Technicians change our gate valve's seal through an opening at the end of its body, without unbolting the valve. This part frames that opening and takes a flat cover, 6 mm thick, which will be drilled to match it.

The 304 body ends in a machined spigot, 47 x 214 mm with 3.5 mm corners, 6.1 mm long. Inside it measures 38.1 x 196.6 mm. A carriage 196.1 mm wide must come straight out. Its wheels touch the rear wall, 19.05 mm from the mid-plane, out to 96.8 mm either side of the centre.

The chamber's flange face lies 40 mm from the mid-plane, and nothing may pass it. Lengthwise there is ample room.

The joint with the cover is opened at each service. It must hold 1e-8 mbar inside against 1 bar outside, and be baked at 150 °C. Yearly need: 300.

The carriage sets the opening and the chamber's flange face sets the width. The mouth is 38.5 x 202 mm. That is wider than the body's inside, so the 4 mm corners a cutter leaves lie outside the wheels' path.

The block is 76 x 256 x 21 mm, milled from 304, and stays 2 mm inside that face. A socket in its back, 6 mm deep, fits round the body's spigot with 0.05 mm a side, a gap that braze filler closes.

The cover seals on an O-ring of 2.62 mm cord. Its groove is 3.5 mm wide and 2 mm deep, which squeezes the cord 24% when metal meets metal. It is cut after brazing, so the heat cannot distort it.

Twenty M8 threads surround the groove at 30 mm pitch, close enough for a 6 mm cover to bear evenly. The long rows are 60 mm apart: this leaves 1.75 mm to the groove and 4 mm to the outer edge. The back has a 4 mm jig hole.

The model, in FreeCAD:

```python
"""Bonnet flange. Its sealing face is z = 0."""

import FreeCAD as App
import Part
from FreeCAD import Vector

GAP = 38.1
WALL_H = 215
BRAZE_GAP = 0.05
BONNET_L = 256
BONNET_W = 76
BONNET_R = 8
BONNET_T = 21
SOCKET = 6
BONNET_PITCH = 30
BONNET_THREAD = 12.5
BONNET_HOLES = [(i * BONNET_PITCH, j * BONNET_PITCH) for i in (-1, 0, 1) for j in range(-4, 5) if i or abs(j) == 4]
JIG_HOLE = (-BONNET_PITCH, -75)
MOUTH = (GAP + 0.4, 202, 4)
SPIGOT = (47, WALL_H - 1, 3.5)
SOCKET_SIZE = (SPIGOT[0] + 2 * BRAZE_GAP, SPIGOT[1] + 2 * BRAZE_GAP, SPIGOT[2] + BRAZE_GAP)
SEAL_PATH = (45, 212, 8)
SEAL_GROOVE = 3.5
SEAL_DEPTH = 2
CORE = {3: 2.5, 4: 3.3, 5: 4.2, 6: 5, 8: 6.8, 10: 8.5}


def rounded_box(w, h, r, z, height):
    """Box centred on the z axis, from z upwards, with rounded upright edges."""
    box = Part.makeBox(w, h, height, Vector(-w / 2, -h / 2, z))
    return box.makeFillet(r, [e for e in box.Edges if e.BoundBox.ZLength > height / 2])


def bore(x, y, d, depth):
    return Part.makeCylinder(d / 2, depth, Vector(x, y, 0), Vector(0, 0, -1))


def tapped(x, y, d, thread, drilled):
    return bore(x, y, d, thread).fuse(bore(x, y, CORE[d], drilled))


part = rounded_box(BONNET_W, BONNET_L, BONNET_R, -BONNET_T, BONNET_T)
part = part.cut(rounded_box(*MOUTH, -BONNET_T, BONNET_T))
part = part.cut(rounded_box(*SOCKET_SIZE, -BONNET_T, SOCKET))

w, h, r = SEAL_PATH
groove = rounded_box(w + SEAL_GROOVE, h + SEAL_GROOVE, r + SEAL_GROOVE / 2, -SEAL_DEPTH, SEAL_DEPTH)
groove = groove.cut(rounded_box(w - SEAL_GROOVE, h - SEAL_GROOVE, r - SEAL_GROOVE / 2, -SEAL_DEPTH, SEAL_DEPTH))
part = part.cut(groove)

for x, y in BONNET_HOLES:
    part = part.cut(tapped(x, y, 8, BONNET_THREAD, BONNET_THREAD + 3))
part = part.cut(Part.makeCylinder(4 / 2, 5, Vector(-JIG_HOLE[0], JIG_HOLE[1], -BONNET_T)))

result = part
Part.show(result)
```
